- Keeps rain, spray and wash water out of the joint between a drone's plastic body and the canopy over its electronics.
- Datum: the body's centre. The body's rim is flat, with a 2.8 mm wall that the mould's draft thins to 2.5 mm at the top. Its outer corners are at (168, 38), (133, 70), (117, 126.5) and (51, 164.5) mm, mirrored in both axes.
- The canopy's skirt, 2 mm thick, stands over that wall. Stops hold it 2 mm above the rim.
- Six screw posts, 9 mm across, rise through the joint 157 mm from the centre, one every 60 degrees from the x axis.
- Six M3 screws close the joint. The canopy comes off for repairs and goes back on the same seal.
- The two mouldings may sit up to 0.7 mm off each other.
- 600 a year.

The gap is fixed at 2 mm by stops, so the seal has to be soft enough for six small screws and springy enough to be used again. Closed-cell EPDM foam sheet does both, and soaks up no water, as open-cell foam would. I take 3 mm, which is squeezed by a third and still fills the gap where a moulding is slightly warped.

The outside follows the body's rim. The inside runs 5 mm further in: wide enough to stay under the 2 mm skirt when the canopy sits 0.7 mm off, and easy to handle and glue. At the arm faces the inner edge lies 163 mm from the centre and the posts reach 161.5 mm, so about 1.5 mm stays free.

Corners are rounded, 8 mm outside and 6 mm inside, so that the strip has no sharp notch to tear from. It is one closed frame, cut on a steel-rule die, so there is no butt joint to leak.

The part in CadQuery (millimetres):

```python
"""Canopy seal. Foam frame between the body's rim and the canopy's skirt; the origin lies straight above the body's centre, at the height of the rim"""

import math

import cadquery as cq

ARM_STEP = 60
FACE_R, FACE_HALF, NOTCH = 168, 38, (133, 70)
SEAL_T = 3
SEAL_EDGES = ((0, 8), (-5, 6))


def across_x(half):
    """A right half and its mirror image."""
    return [*half, *[(-x, y) for x, y in reversed(half)]]


def across_y(half):
    return [*half, *[(x, -y) for x, y in reversed(half)]]


COS, SIN = math.cos(math.radians(ARM_STEP)), math.sin(math.radians(ARM_STEP))
FACE_CORNERS = [
    (FACE_R, FACE_HALF),
    NOTCH,
    *[(FACE_R * COS - y * SIN, FACE_R * SIN + y * COS) for y in (-FACE_HALF, FACE_HALF)],
]


def rim(grow, r):
    """The plan of the body: six arm faces, four notches, nose and tail."""
    plan = cq.Workplane("XY").polyline(across_y(across_x(FACE_CORNERS))).close()
    if grow:
        plan = plan.offset2D(grow, "intersection")
    return plan.extrude(SEAL_T).edges("|Z").fillet(r)


outer, inner = [rim(grow, r) for grow, r in SEAL_EDGES]
seal = outer.cut(inner)

result = seal
```
